Please design the lid that closes a servo's gear room, carries the upper shaft ends and mounts the servo. X is from the output axis, Z from the servo's base.

It meets a 40.1 × 19.8 mm case at Z 26.5, centred at X 10.15. Inside the lid's walls the case's deck rises to Z 27.1, notched by 2.1 mm radius round each screw; its crush ribs, 38.2 × 17.9 mm across, must centre the lid with 0.1 mm of squeeze. Four 2 mm thread-forming screws on 35.9 × 15.6 mm rise to Z 31.4. The mounting plane is Z 27, with screws on 48.4 × 9.2 mm; keep within 62 mm length.

Inside:
- bearing 10 × 2.5 mm, underside Z 36.3, 210 N sideways; a 6 mm shaft passes through, and the horn needs it bare above Z 40;
- bushes 3.2 × 1.6 mm, undersides Z 36.1, at X 11 (180 N) and X 20 (65 N);
- wheels: 17.3 mm at X 0, top Z 33.8; 15.1 mm at X 11, top Z 35.9; the far gear, 14.5 mm at X 20, top Z 29.7, with a 10.8 mm hub to Z 33.0 and a 4.1 mm pinion to Z 35.9.

A 2 mm stud, 6.6 mm from the output axis and up to Z 35.8, must stop 95° either side of −X, with 270 N. A 10 × 15.8 mm label goes on top. Yearly need: 100,000.

Bearing loads, stops and mounting all meet in this lid, so it is moulded in PA6-GF30.

The bearing's seat has five crush ribs, 0.1 mm tight across, and touches only the outer ring. Its boss reaches out to the wall. That gives a 1.7 mm roof, from which the two stop blocks hang. Each block has a 1.5 mm face toward the stud, rounded by 0.5 mm into roof and wall where 270 N bends it. A 1.1 mm core behind the face prevents a sink mark.

The bushes press into 3.17 mm seats in 5.4 mm bosses.

The tabs are 2.5 mm thick and span 56 mm. A 0.8 mm rib on each runs up to the wall. Their holes are 5.2 × 4.0 mm and open to the end through 2.4 mm slots.

The case screws cut into 1.7 mm pilots and reach 4.9 mm into them. The label lies in a recess 0.15 mm deep, its own thickness.

The model, in build123d:

```python
"""Top cover."""

from collections import namedtuple
from functools import cache
from math import radians, tan
from build123d import *

CASE_L, CASE_W, CASE_R = 40.5, 20.2, 0.8  # at the lower seam, where it is widest
CASE_X = (CASE_L - CASE_W) / 2  # middle of the case; the output is as far from the lead end as from the sides
DRAFT = 0.5
LOW_SEAM = 4.0
SEAM, SHOULDER = 26.5, 36.0
TAPER = (SEAM - LOW_SEAM) * tan(radians(DRAFT))
TOP_L, TOP_W, TOP_R = CASE_L - 2 * TAPER, CASE_W - 2 * TAPER, CASE_R - TAPER  # at the upper seam
WALL, TOP_WALL, HOUSING_WALL, ROOF = 1.1, 1.0, 0.9, 1.2
EDGE_R = 0.3
FINE_R = 0.15
FILM = 0.05
SEAT_PLAY, CRUSH, CRUSH_R, CRUSH_RIBS = 0.02, 0.1, 0.4, 5  # the wall's play and the ribs' interference, both across the seat
TAB_Z, TAB_T, TAB_SPAN, TAB_W, TAB_R = 27.0, 2.5, 56.0, 19.4, 2.2
MOUNT_X, MOUNT_Y, MOUNT_L, MOUNT_W, MOUNT_SLOT = 48.4, 9.2, 5.2, 4.0, 2.4
RIB_W, RIB_H, RIB_TOE, RIB_SPAN = 0.8, 2.0, 0.2, 53.0
REBATE_W, REBATE_H = 0.3, 0.4  # the fine step round the shoulder
HOUSING_Z, HOUSING_R, HOUSING_W = 38.0, 9.7, 17.4
PAD_Z, PAD_FROM, PAD_TO = 38.5, 11.6, 24.8
BUMP_X, BUMP_R = 11.4, 2.45
ARC_Z, ARC_X, ARC_R = 37.0, 20.5, 6.3
BOSS_Z, BOSS_D, CAP_Z, CAP_D, SHAFT_HOLE = 39.5, 13.0, 40.0, 11.1, 6.3
LABEL_R = 0.8
LABEL_T = 0.15
RECESS_X, RECESS_L, RECESS_W = 17.75, 10.6, 16.1
Gear = namedtuple("Gear", "module teeth shift thin")
SHIFT = 0.4
PINION, WHEEL = (SHIFT, 0.02), (-SHIFT, 0.055)
FAR_PINION, UPPER_WHEEL = Gear(0.3, 11, *PINION), Gear(0.3, 49, *WHEEL)
UPPER_PINION, OUTPUT_WHEEL = Gear(0.4, 13, *PINION), Gear(0.4, 42, -SHIFT, 0.03)


def centres(pinion, wheel):
    return pinion.module * (pinion.teeth + wheel.teeth) / 2


CENTRE_X = centres(UPPER_PINION, OUTPUT_WHEEL)
FAR_X = CENTRE_X + centres(FAR_PINION, UPPER_WHEEL)
END_PLAY = 0.25  # of each shaft, between two mouldings
TRAIN_TOP = 35.9
BREAK, LEAD_IN = 0.1, 0.3
BUSH_L = 1.6
BUSH_SEAT = 3.17
BUSH_PROUD = 0.1
BUSH_BOSS_D = 5.4
COVER_BUSH_Z = TRAIN_TOP + END_PLAY - FILM
Bearing = namedtuple("Bearing", "bore inner outer d width")  # bore, the rings' facing diameters, outside, width
UPPER_BEARING, UPPER_BEARING_Z = Bearing(6, 7.0, 8.9, 10, 2.5), 36.3  # MR106, static rating 218 N
RELIEF = 0.2
STOP_D = 2.0
STOP_ANGLE = 95
STOP_Z, STOP_T, STOP_CORNER, STOP_ROOT = 34.2, 3.4, 0.5, 0.5  # the blocks that take the stud's force at stall, and the radius at their roots
STOP_CORE_R, STOP_CORE_D, STOP_FACE_T = 7.0, 1.1, 1.5  # each is cored against sink marks, behind a face of this thickness
SCREW_HOLE = 2.2
SCREW_PILOT = 1.7
SCREW_BOSS_R = 2.0
SCREW_INSET = 2.3
PILOT_TOP = 34.0
SCREW_X, SCREW_Y = CASE_L - 2 * SCREW_INSET, CASE_W - 2 * SCREW_INSET
UP = (Align.CENTER, Align.CENTER, Align.MIN)


def level(z, x=0.0):
    return Plane(origin=(x, 0, z))


def screw_places(z=0.0):
    return [Location((CASE_X + i * SCREW_X / 2, j * SCREW_Y / 2, z)) for i in (-1, 1) for j in (-1, 1)]


def case_outline(z, length, width, radius):
    with BuildSketch(level(z, CASE_X)) as outline:
        RectangleRounded(length, width, radius)
    return outline.sketch


def room_outline(z, length, width, boss_r):
    """The inside of the walls, less a screw boss that fills each corner."""
    with BuildSketch(level(z, CASE_X)) as outline:
        Rectangle(length, width)
        with GridLocations(SCREW_X + 2 * boss_r, SCREW_Y + 2 * boss_r, 2, 2):
            RectangleRounded(4 * boss_r, 4 * boss_r, boss_r, mode=Mode.SUBTRACT)
        fillet([v for v in outline.vertices() if abs(v.X) > length / 2 - 0.01 or abs(v.Y) > width / 2 - 0.01], EDGE_R)
    return outline.sketch


def housing_outline(z, inset):
    """The round housing over the output wheel, and the strip over the other gears."""
    with BuildSketch(level(z)) as outline:
        Circle(HOUSING_R - inset)
        Rectangle(PAD_TO - inset, HOUSING_W - 2 * inset, align=(Align.MIN, Align.CENTER))
        fillet(outline.vertices().filter_by_position(Axis.X, 1, PAD_TO + BREAK), EDGE_R)
    return outline.sketch


def drafted(sketch, height, edge=0.0, angle=DRAFT):
    """A sketch drawn upward with draft; edge rounds its top."""
    with BuildPart() as block:
        extrude(sketch, height, dir=(0, 0, 1))
        sides = [f for f in block.faces() if abs(f.normal_at().Z) < 0.5]
        draft(sides, level(sketch.vertices()[0].Z), angle)
        if edge:
            fillet(block.faces().sort_by(Axis.Z)[-1].edges(), edge)
    return block.part


def peg(d, z0, z1, x=0.0, y=0.0, edge=0.0, angle=DRAFT):
    """A drafted round, d across at z0 and thinner toward z1."""
    with BuildPart() as cone:
        with Locations(Location((x, y, z0), (0 if z1 > z0 else 180, 0, 0))):
            Cone(d / 2, d / 2 - abs(z1 - z0) * tan(radians(angle)), abs(z1 - z0), align=UP)
        if edge:
            fillet(cone.edges().filter_by(GeomType.CIRCLE).sort_by(Axis.Z)[-1 if z1 > z0 else 0], edge)
    return cone.part


def ribbed(z, d, x=0.0, turn=180, post=False):
    """The bore for a round of this diameter, or the post for such a bore, with its crush ribs."""
    side = -1 if post else 1
    with BuildSketch(level(z, x)) as seat:
        Circle((d + side * SEAT_PLAY) / 2)
        with PolarLocations(d / 2 + side * (CRUSH_R - CRUSH / 2), CRUSH_RIBS, turn):
            Circle(CRUSH_R, mode=Mode.ADD if post else Mode.SUBTRACT)
    return seat.sketch


def mouth(z, d, x=0.0):
    """The lead-in of a ribbed bore that opens downward at z."""
    return peg(d + 2 * LEAD_IN, z, z + LEAD_IN + CRUSH, x, angle=45)


@cache
def top_cover_skin():
    with BuildPart() as skin:
        extrude(case_outline(SEAM, TOP_L, TOP_W, TOP_R), TAB_Z - SEAM)
        ledge = SHOULDER - REBATE_H
        add(drafted(case_outline(TAB_Z, TOP_L, TOP_W, TOP_R), ledge - TAB_Z, BREAK))
        inset = REBATE_W + (ledge - TAB_Z) * tan(radians(DRAFT))
        add(drafted(case_outline(ledge, TOP_L - 2 * inset, TOP_W - 2 * inset, EDGE_R), REBATE_H, FINE_R))
        # tabs with their slotted holes
        with BuildSketch(level(TAB_Z, CASE_X), mode=Mode.PRIVATE) as tabs:
            RectangleRounded(TAB_SPAN, TAB_W, TAB_R)
            with GridLocations(MOUNT_X, MOUNT_Y, 2, 2):
                SlotOverall(MOUNT_L, MOUNT_W, mode=Mode.SUBTRACT)
            with GridLocations(TAB_SPAN, MOUNT_Y, 2, 2):
                Rectangle(TAB_SPAN - MOUNT_X, MOUNT_SLOT, mode=Mode.SUBTRACT)
            fillet([v for v in tabs.vertices() if abs(abs(abs(v.Y) - MOUNT_Y / 2) - MOUNT_SLOT / 2) < 0.01], EDGE_R)
        add(drafted(tabs.sketch, TAB_T, FINE_R))
        # a rib on each tab
        with BuildSketch(Plane(origin=(CASE_X, 0, TAB_Z + TAB_T), x_dir=(1, 0, 0), z_dir=(0, -1, 0))):
            side = [(RIB_SPAN / 2, -RIB_TOE), (RIB_SPAN / 2, RIB_TOE), (TOP_L / 2 - RIB_TOE, RIB_H)]
            Polygon(*side, *[(-x, z) for x, z in reversed(side)], align=None)
        extrude(amount=RIB_W / 2, both=True)
        # gear housing, label pad with the bump over the centre shaft, and the arc over the far gear
        sunk = SHOULDER - 2 * EDGE_R
        add(drafted(housing_outline(sunk, 0), HOUSING_Z - sunk, FINE_R))
        with BuildSketch(level(sunk), mode=Mode.PRIVATE) as pad:
            with Locations((PAD_FROM, 0)):
                Rectangle(PAD_TO - PAD_FROM, HOUSING_W, align=(Align.MIN, Align.CENTER))
            with Locations((BUMP_X, 0)):
                Circle(BUMP_R)
            fillet(pad.vertices().filter_by_position(Axis.X, PAD_FROM - BREAK, PAD_TO + BREAK), EDGE_R)
        add(drafted(pad.sketch, PAD_Z - sunk, FINE_R))
        add(peg(2 * ARC_R, sunk, ARC_Z, ARC_X, edge=FINE_R))
        with BuildSketch(level(PAD_Z, RECESS_X)):
            RectangleRounded(RECESS_L, RECESS_W, LABEL_R)
        extrude(amount=-LABEL_T, mode=Mode.SUBTRACT)
        # stepped shaft boss
        add(peg(BOSS_D, HOUSING_Z, BOSS_Z, edge=FINE_R))
        add(peg(CAP_D, BOSS_Z, CAP_Z, edge=FINE_R))
    return skin.part


@cache
def make_top_cover():
    ceiling, seat_top = HOUSING_Z - WALL, UPPER_BEARING_Z + UPPER_BEARING.width
    with BuildPart() as cover:
        add(top_cover_skin())
        # gear room
        under = SHOULDER - ROOF
        add(drafted(room_outline(SEAM, TOP_L - 2 * TOP_WALL, TOP_W - 2 * TOP_WALL, SCREW_BOSS_R), under - SEAM), mode=Mode.SUBTRACT)
        add(drafted(housing_outline(under, HOUSING_WALL), ceiling - under), mode=Mode.SUBTRACT)
        add(peg(2 * (ARC_R - TOP_WALL), under, ARC_Z - ROOF, ARC_X), mode=Mode.SUBTRACT)
        # two blocks that stop the stud on the output wheel; the face that it meets is rounded into roof and wall
        room_r = HOUSING_R - HOUSING_WALL
        with BuildPart(mode=Mode.PRIVATE) as stud_room:
            Box(room_r, STOP_D, UPPER_BEARING_Z - SEAM, align=(Align.MIN, Align.CENTER, Align.MAX))
            fillet(stud_room.edges(), STOP_ROOT)
        with BuildPart():
            for side in (1, -1):
                turn = (0, 0, side * (180 - STOP_ANGLE))
                with BuildSketch(level(STOP_Z).rotated(turn)):
                    with Locations((UPPER_BEARING.d / 2 + LEAD_IN, -side * (STOP_D + STOP_T - STOP_ROOT) / 2)):
                        RectangleRounded(HOUSING_R, STOP_T + STOP_ROOT, STOP_CORNER, align=(Align.MIN, Align.CENTER))
                extrude(amount=ceiling - STOP_Z)
                with Locations(level(UPPER_BEARING_Z).rotated(turn)):
                    add(stud_room.part, mode=Mode.SUBTRACT)
            add(top_cover_skin(), mode=Mode.INTERSECT)
        # seat of the upper bearing, which bears on its outer ring only; its boss reaches out to the wall and carries the blocks
        add(peg(2 * room_r, ceiling, UPPER_BEARING_Z))
        with Locations([Rot(0, 0, side * (180 - STOP_ANGLE)) * Pos(STOP_CORE_R, -side * ((STOP_D + STOP_CORE_D) / 2 + STOP_FACE_T), STOP_Z) for side in (1, -1)]):
            Cylinder(STOP_CORE_D / 2, ceiling - STOP_Z, align=UP, mode=Mode.SUBTRACT)  # the blocks' cores
        extrude(ribbed(UPPER_BEARING_Z, UPPER_BEARING.d), UPPER_BEARING.width, mode=Mode.SUBTRACT)
        add(mouth(UPPER_BEARING_Z, UPPER_BEARING.d), mode=Mode.SUBTRACT)
        with Locations((0, 0, seat_top)):
            Cylinder(UPPER_BEARING.outer / 2 - RELIEF, RELIEF, align=UP, mode=Mode.SUBTRACT)
            Cylinder(SHAFT_HOLE / 2, CAP_Z - seat_top, align=UP, mode=Mode.SUBTRACT)
        # bosses for the two bushes
        for x in (CENTRE_X, FAR_X):
            add(peg(BUSH_BOSS_D, ceiling, COVER_BUSH_Z + BUSH_PROUD, x))
            with Locations((x, 0, COVER_BUSH_Z)):
                Cylinder(BUSH_SEAT / 2, BUSH_L, align=UP, mode=Mode.SUBTRACT)
        # pilot holes of the case screws
        with Locations(screw_places(SEAM)):
            Cylinder(SCREW_PILOT / 2, PILOT_TOP - SEAM, align=UP, mode=Mode.SUBTRACT)
            Cone(SCREW_HOLE / 2, SCREW_PILOT / 2, LEAD_IN, align=UP, mode=Mode.SUBTRACT)
    return cover.part


result = make_top_cover()
```
